This part closes the outer end of a hollow push rod and takes the threaded shank of the front fork. It stays outdoors all its life and sees 2,500 N in both directions.

Zero is the rod's end face, with the rod on the negative side. The rod is 304 stainless, 25 mm outside, tapped M22 × 1 for 20 mm. The fork's shank is M16 × 1.5 and reaches in to -18 mm. An 8 mm locknut on it tightens against this part's outer face, which has to be at +2 mm. During assembly a bush and a rubber wiper, both for a 25 mm rod, are slid on over this end, so it mustn't catch or cut them. 4,000 a year.

The plug turns an M22 × 1 thread inside the rod into an M16 × 1.5 thread for the fork. It is turned from stainless 303, which machines freely and suits the 304 rod in the weather.

The body is 18 mm long and the M16 thread runs through all 20 mm, so the whole shank engages. A 2 mm flange seats on the rod's end and takes the push and the locknut's pressure. It is 24.8 mm across with a 0.5 mm chamfer, just under the rod's size, so bush and wiper slide over it.

A 2 mm groove behind the flange lets the outer thread run out and the flange seat flat. This is the thinnest section, 20.5 mm outside and 16 mm inside: 2,500 N / 129 mm² = 19 MPa.

The model, in FreeCAD:

```python
"""Rod plug. Z = 0 is its inner end and +Z points out of the rod, whose end face, the brief's zero, is at Z = 18."""

import FreeCAD as App
import Part
from FreeCAD import Vector

ROD_D = 25
ROD_THREAD = 22
ROD_PITCH = 1
PLUG_FLANGE_T, PLUG_L = 2, 20
FORK_THREAD = 16
RELIEF_W = 2
EDGE = 0.5


def turned(outline):
    """The solid of revolution about Z with this outline of (diameter, z) corners."""
    points = [Vector(d / 2, 0, z) for d, z in outline]
    face = Part.Face(Part.makePolygon(points + points[:1]))
    return face.revolve(Vector(0, 0, 0), Vector(0, 0, 1), 360)


def land(d, z0, z1, start, end):
    """Corners of one diameter from z0 to z1, with a chamfer at either end."""
    return [(d - 2 * start, z0)] * bool(start) + [(d, z0 + start), (d, z1 - end)] + [(d - 2 * end, z1)] * bool(end)


def relief(d, z, width=RELIEF_W):
    """The groove, d across, in which a thread runs out."""
    base = Vector(0, 0, z)
    return Part.makeCylinder(d / 2 + 3, width, base).cut(Part.makeCylinder(d / 2, width, base))


ROD_RELIEF_D = ROD_THREAD - 1.5 * ROD_PITCH
PLUG_OUTLINE = land(ROD_THREAD, 0, PLUG_L - PLUG_FLANGE_T, 0.8, 0) + land(ROD_D - 0.2, PLUG_L - PLUG_FLANGE_T, PLUG_L, 0, EDGE)

plug = turned(PLUG_OUTLINE + [(FORK_THREAD, PLUG_L), (FORK_THREAD, 0)])
plug = plug.cut(relief(ROD_RELIEF_D, PLUG_L - PLUG_FLANGE_T - RELIEF_W)).removeSplitter()

result = plug
Part.show(result)
```
